Cleaners swap the rear blade of a scrubber's squeegee by hand, and this part holds it on. The rubber blade is wrapped round a steel rail; its outer face has a radius of 315 mm and its top edge is 66 mm above the floor.

Seven 5 mm pins stick out through the blade at 50 mm height, every 33° from 99° right to 99° left of straight back, and end at radius 319. A toggle latch will be welded to this part over the stretch 76 to 90° on the right; its draw bar hooks the last pin on that side and pulls everything tight. The part has to spring open far enough to come off the pins, again and again, in detergent and grit. We need 400 a year.

It works as a tension band: one end is held on a pin, the latch pulls the other, and the curve turns that pull into pressure all along the blade. So it should be thin. I take 0.8 mm stainless 304, which flexes open by hand and needs no coating that would rub off. It is laser-cut flat and rolled to 315 mm.

The band is 32 mm high, from 34 to 66 mm above the floor. It covers the pins and leaves the lower part of the blade free to bend. It runs from 90° on the right, where the latch sits, to 101.5° on the left. Its four corners are rounded to 5 mm, and all edges are deburred after laser cutting, while it is flat. In 0.8 mm steel, square corners and raw laser-cut edges can cut the hand that springs it open.

The leftmost hole is 5.5 mm and hooks closely on its pin as the anchor. The five others are 8 mm, so the band can slide 1.5 mm either way as the latch draws it tight. The pins stand 3.2 mm proud of it.

The part in build123d (millimetres):

```python
"""Rear strap."""

import functools
import math
from build123d import *

TIP_ANGLE = 103
RAIL_T = 5
BLADE_T = 3
BLADE_TOP = 66
STRAP_T = 1.5
BAND_T = 0.8
BAND_CORNER = 5  # the band is sprung open by hand, so all its edges are deburred too
STRAP_LOW = 34
REAR_RAIL = 307
REAR_CLAMPS = range(-99, 100, 33)
CLAMP_Z = 50
LATCH_ANGLE = 83
LATCH_HALF = 7
ADD = Mode.ADD
CUT = Mode.SUBTRACT
PX = (1, 0, 0)
PY = (0, 1, 0)
PZ = (0, 0, 1)
PLANES = {"x": Plane.YZ, "y": Plane.XZ, "z": Plane.XY}
WAYS = {"x": Vector(PX), "y": Vector(PY), "z": Vector(PZ)}


def sin(degrees):
    return math.sin(math.radians(degrees))


def cos(degrees):
    return math.cos(math.radians(degrees))


def polar(r, degrees):
    """A place r from the origin, turned from the rear toward the left."""
    return r * sin(degrees), r * cos(degrees)


def corners(points):
    """For each corner of a closed outline: where its rounding starts, its middle, and where it ends."""
    out = []
    for before, here, after in zip([points[-1], *points], points, [*points[1:], points[0]]):
        p, r = Vector(here[:2]), here[2] if len(here) > 2 else 0
        a, b = (Vector(before[:2]) - p).normalized(), (Vector(after[:2]) - p).normalized()
        half = math.acos(max(-1, min(1, a.dot(b)))) / 2
        run = r / math.tan(half) if r > 0 else 0
        out.append((p + a * run, p + (a + b).normalized() * (r / math.sin(half) - r), p + b * run) if run > 1e-6 else (p, p, p))
    return out


def wire(bends):
    edges = []
    for (a, m, b), (c, _, _) in zip(bends, [*bends[1:], bends[0]]):
        edges += [Edge.make_three_point_arc(a, m, b)] if (a - b).length > 1e-6 else []
        edges += [Edge.make_line(b, c)] if (b - c).length > 1e-6 else []
    return Wire(edges)


def outline(points):
    return Face(wire(corners(points)))


def prism(points, axis, start, end, mode=ADD):
    """Extrudes an outline in the part being built."""
    face = PLANES[axis] * (points if isinstance(points, Face) else outline(points))
    extrude(Pos(WAYS[axis] * start) * face, end - start, dir=WAYS[axis], mode=mode)


def seat(point, way=PZ):
    """A place whose z axis points the given way."""
    return Plane(point, z_dir=way).location


def holes(d, places, depth, start=1):
    """Holes that go depth into the work under each place."""
    add([place * Solid.make_cylinder(d / 2, depth + start, Plane((0, 0, -depth))) for place in places], mode=CUT)


def arc_band(r0, r1, half_angle, y=0):
    """A piece of a ring, centred on the rear."""
    inner, outer = ([Vector(polar(r, a)) + Vector(0, y) for a in (-half_angle, 0, half_angle)] for r in (r0, r1))
    return Face(Wire([Edge.make_three_point_arc(*inner), Edge.make_line(inner[2], outer[2]), Edge.make_three_point_arc(*outer[::-1]), Edge.make_line(outer[0], inner[0])]))


def piece(make):
    """Each piece is built once, however many copies it has."""
    return functools.cache(make)


def radial(r, angle, z, y=0, out=1):
    x1, y1 = polar(1, angle)
    return seat((r * x1, r * y1 + y, z), (out * x1, out * y1, 0))


CLAMP_STACK, BAND_R = RAIL_T + BLADE_T + STRAP_T, REAR_RAIL + RAIL_T + BLADE_T
BLADE_PINS = [radial(REAR_RAIL + CLAMP_STACK, a, CLAMP_Z) for a in REAR_CLAMPS]


@piece
def make_rear_strap():
    """Its left end hooks on the last pin, and the latch at its right end draws it tight over the blade."""
    start, end = -LATCH_ANGLE - LATCH_HALF, TIP_ANGLE - 1.5
    with BuildPart() as p:
        prism(Rot(0, 0, -(start + end) / 2) * arc_band(BAND_R, BAND_R + BAND_T, (end - start) / 2), "z", STRAP_LOW, BLADE_TOP)
        fillet([e for e in p.edges() if e.length < 2 * BAND_T], BAND_CORNER)  # the four short edges, through the band's thickness
        holes(8, BLADE_PINS[1:-1], STRAP_T + 1)
        holes(5.5, BLADE_PINS[-1:], STRAP_T + 1)
    return p.part


result = make_rear_strap()
```
